Design the bracket on which a small camera tilts by 80° up and down behind a dome. It stays dry. Datum is the tilt axis: x forward, y to port, z up.

- **Hull ring:** its rear face is at x = -18, with a 62 mm bore and M3 threads at y = ±34.5. Ribs in the hull begin at x = -24; ahead of them there is an 86 mm bore.
- **Cradle:** with its gear it fills y = ±21 and reaches back to x = -27 as it tilts. It turns in two bushes, 7 mm outside and 5 mm long including an 11 × 1 mm inner flange.
- **Tilt servo:** 23 × 12 mm, upright, centred on z = 0. Its shaft points to port at x = -34.6, z = 5.5 and carries a 37 mm gear. Its lugs bear on a face at y = 9, with M2 screws at z = ±14. The shaft's end screw must be reachable from port.
- **Circuit board:** below, at z = -17.5, on M2 screws at x = -57.8, y = ±18.

The servo can load the pivot with 14 N. Quantity: 300 a year.

The pivots must line up and the servo must keep its gear distance, so one piece carries all of them. I mill it from acetal: light, stiff enough and free of tooling at 300 a year.

It is a fork open to the front. The cheeks stand 44.3 mm apart, which leaves 0.15 mm beside each bush flange, and are 4.35 mm thick and 16 mm high. With 14 N at 18 mm from the ring, a cheek sees 252/186 = 1.4 MPa. Both bush holes are bored in line at 6.93 mm for a press fit.

Two ears bolt to the ring. They are 5 mm thick, because the hull's ribs begin 6 mm behind it.

The rear bar is 35 mm high and takes the circuit board's screws underneath. A web grows forward from it with a notch for the servo, open at the front so that the servo slides in. A 6.5 mm hole in the port cheek lets a driver reach the gear's screw. It reaches z = 8.75 and so breaks out of the cheek's top edge at z = 8; 10.25 mm of the cheek's height remain below it.

CAD program (build123d, mm):

```python
"""Camera base."""

from math import sqrt
from build123d import *

PRESS = 0.07
PITCH = {2: 0.4, 2.5: 0.45, 3: 0.5, 4: 0.7, 5: 0.8}
FINE = 1  # pitch of any thread that PITCH does not list
RING_X = (88, 106)
RING_SCREW_Y = 34.5
TILT_X = RING_X[1]
CHEEK_H = 16
BUSH_D = 7
BASE_X, BASE_Y, BASE_H, BASE_BAR, BASE_R = (-60.5, 7), (22.15, 26.5), 35, 5.5, 3.3
BASE_EAR_Y, BASE_EAR, WEB_Y, WEB_END_X, HORN_ACCESS_D = 38.5, 5, (9, 13.5), -29, 6.5
TILT_MODULE = 1
TILT_TEETH = 35
TILT_SERVO = dict(length=23, width=12, offset=5.5, holes=28, below=17, above=4.5, collar=8, spline=3.8)
LINK_SCREW_Y = 18
TILT_SERVO_Z = TILT_SERVO["offset"]
TILT_SERVO_X = -sqrt((TILT_MODULE * TILT_TEETH) ** 2 - TILT_SERVO_Z ** 2)
LINK_SCREW_X = BASE_X[0] + BASE_BAR / 2
UPRIGHT = (Align.CENTER, Align.CENTER, Align.MIN)
X, Y, Z = Vector(1, 0, 0), Vector(0, 1, 0), Vector(0, 0, 1)


def slab(x, y, z, mode=Mode.ADD):
    """A box; each size is a span, or a width about zero."""
    spans = [s if isinstance(s, tuple) else (-s / 2, s / 2) for s in (x, y, z)]
    with Locations(tuple(sum(s) / 2 for s in spans)):
        Box(*[abs(b - a) for a, b in spans], mode=mode)


def patch(x, y, radius=0, mode=Mode.ADD):
    """A rectangle in a sketch, sized like a slab."""
    spans = [s if isinstance(s, tuple) else (-s / 2, s / 2) for s in (x, y)]
    sizes = [abs(b - a) for a, b in spans]
    with Locations(tuple(sum(s) / 2 for s in spans)):
        if radius:
            RectangleRounded(*sizes, radius, mode=mode)
        else:
            Rectangle(*sizes, mode=mode)


def hole(at, way, d, depth):
    with Locations(Plane(at, z_dir=way)):
        Cylinder(d / 2, depth, align=UPRIGHT, mode=Mode.SUBTRACT)


def tapped(at, way, d, depth):
    """A blind thread, and its tap drill two pitches deeper."""
    pitch = PITCH.get(d, FINE)
    hole(at, way, d, depth)
    hole(at, way, d - pitch, depth + 2 * pitch)


def corners_at(sketch, *places):
    return [sketch.vertices().sort_by_distance(tuple(p))[0] for p in places]


back, front = BASE_X
bar, ear = back + BASE_BAR, (RING_X[0] - TILT_X - BASE_EAR, RING_X[0] - TILT_X)
with BuildPart() as base:
    with BuildSketch() as fork:
        patch(BASE_X, 2 * BASE_Y[1])
        patch(ear, 2 * BASE_EAR_Y)
        fillet(corners_at(fork, *[(x, side * BASE_Y[1]) for x in ear for side in (-1, 1)]), BASE_R)
        patch((bar, front + 10), 2 * BASE_Y[0], BASE_R, Mode.SUBTRACT)
    extrude(amount=CHEEK_H / 2, both=True)
    with BuildSketch() as bracket:
        patch((back, bar), 2 * BASE_Y[1])
        patch((back, WEB_END_X), WEB_Y)
        fillet(corners_at(bracket, *[(bar, y) for y in WEB_Y]), BASE_R)
    extrude(amount=BASE_H / 2, both=True)
    slab((TILT_SERVO_X - TILT_SERVO["width"] / 2 - 0.3, WEB_END_X), (WEB_Y[0] - 1, WEB_Y[1] + 1), TILT_SERVO["length"] + 0.4, Mode.SUBTRACT)
    hole((0, -BASE_EAR_Y, 0), Y, BUSH_D - PRESS, 2 * BASE_EAR_Y)
    hole((TILT_SERVO_X, BASE_Y[0], TILT_SERVO_Z), Y, HORN_ACCESS_D, BASE_Y[1] - BASE_Y[0])
    for side in (-1, 1):
        hole((TILT_SERVO_X, WEB_Y[0], side * TILT_SERVO["holes"] / 2), Y, 2, WEB_Y[1] - WEB_Y[0])
        hole((ear[0], side * RING_SCREW_Y, 0), X, 3.4, BASE_EAR)
        tapped((LINK_SCREW_X, side * LINK_SCREW_Y, -BASE_H / 2), Z, 2, 5.5)

result = base.part
```
